- Four of these carry a quadcopter's flight board and keep rotor vibration, about 200 to 500 Hz, from its motion sensor.
- Datum: the top of the board below, on which the piece stands.
- A post passes up through it: 3.28 mm across at the datum, 3.2 mm at its top, 3.9 mm up.
- A screw with a 5 mm flange closes on the post's top.
- The flight board is 0.8 mm thick, with its underside 1.9 mm up. Its 4.6 mm hole opens to the board's edge through a 3.8 mm slot.
- The board with its modules weighs about 5 g, so each piece carries little more than 1 g.
- It is fitted by hand and must stay soft from 5 °C to the heat of the electronics.
- 80,000 a year.

Silicone stays soft in the cold and stands the heat beside the electronics. The piece is a folded ring with a groove, pressed in a split mould and stripped off its core. The soft rubber allows that despite the folds: the 3.3 mm bore stretches to about twice its width over the core's 6.4 mm discs.

The groove is 0.8 mm wide and 4.6 mm across, matching board and hole. The body is 7 mm across, so lips of 1.2 mm hold the board above and below. The neck squeezes through the 3.8 mm slot and springs out in the hole; no lip has to be pulled through.

At foot and head the bore is 3.3 mm, a close fit on the post; at the neck it opens to 4 mm and stands nearly 0.4 mm clear all round. Free height is 4.2 mm against the post's 3.9, so the screw squeezes the rubber by 0.3 mm, or 7 %, and then stops on the post. The preload cannot be set wrongly. Rubber separates the board from post, screw and lower board. 
A solid ring 6 mm across would be too stiff to isolate. Take soft silicone of 30 Shore A (E about 1.1 MPa), and count only the 4.6 mm² on which the flat of each lip would bear: the 1.9 mm of rubber below the board and the 1.5 mm above it give 1.1 × 4.6 × (1/1.9 + 1/1.5) = 6 N/mm. With 1.25 g on each piece the board would resonate near 350 Hz, amid the rotors' band, and isolation would begin only near 500 Hz. The aim is about 0.5 N/mm, for a resonance near 100 Hz.

So the ring is folded, with walls 0.3 mm thick, in silicone of 10 Shore A (E about 0.4 MPa). Below and above the board a flat wall spans 1 mm from the foot or head to the outer wall, and is 17 mm round at its middle. As a strip held at both edges it gives 1.33 × 0.4 × 17 × 0.3³ / 1³ = 0.24 N/mm in bending and 0.83 × 0.4/3 × 17 × 0.3 / 1 = 0.57 N/mm in shear, together 0.17 N/mm. The two walls make 0.34 N/mm, and the board resonates near 83 Hz. Sideways the outer walls work in shear and are stiffer, roughly 0.7 N/mm, for a resonance near 120 Hz. How well that isolates at 200 Hz has to be tested, both up and down and sideways.

So soft a piece hardly presses on the board below: the two walls in line give 0.17 / 2 × 0.3 = 0.026 N, or 0.1 N for all four, too little to hold that board down in flight. Its designer is asked to fix it at the four posts with neutral-cure silicone adhesive, flush with its top.

The model, in CadQuery:

```python
"""Damper."""

import cadquery as cq

THIN_BOARD, POWER_BOARD_T = 0.8, 1
POWER_Z = 13.5
FLIGHT_Z = 16.4
POST_D = 3.2
POST_TOP = 18.4
DAMPER_D, DAMPER_NECK_D, DAMPER_SQUEEZE = 7, 4.6, 0.3
FOLD_T, FOOT_D, FOOT_H = 0.3, 4.4, 0.4  # thin folded walls between foot and head, soft enough in silicone of 10 Shore A

r, neck, bore = DAMPER_D / 2, DAMPER_NECK_D / 2, POST_D / 2 + 0.05
foot, inner = FOOT_D / 2, DAMPER_D / 2 - FOLD_T
low = FLIGHT_Z - POWER_Z - POWER_BOARD_T
high = POST_TOP + DAMPER_SQUEEZE - POWER_Z - POWER_BOARD_T
section = (
    cq.Sketch()
    .polygon([
        (bore, 0), (foot, 0), (foot, FOOT_H), (r, FOOT_H), (r, low), (neck, low),
        (neck, low + THIN_BOARD), (r, low + THIN_BOARD), (r, high - FOOT_H), (foot, high - FOOT_H), (foot, high), (bore, high),
        # and back down inside the folds, clear of the post at the neck
        (bore, high - FOOT_H - FOLD_T), (inner, high - FOOT_H - FOLD_T), (inner, low + THIN_BOARD + FOLD_T), (neck - FOLD_T, low + THIN_BOARD + FOLD_T),
        (neck - FOLD_T, low - FOLD_T), (inner, low - FOLD_T), (inner, FOOT_H + FOLD_T), (bore, FOOT_H + FOLD_T), (bore, 0),
    ])
    .vertices(">>X[-2]").fillet(0.1).reset()  # inside the folds, where a sharp corner would tear
    .vertices(">>X[2]").fillet(0.1).reset()  # and where the walls leave foot and head
    .vertices(">>X[-1]").fillet(FOLD_T).reset()
)

result = cq.Workplane("XZ").placeSketch(section).revolve(360, (0, 0, 0), (0, 1, 0))
```
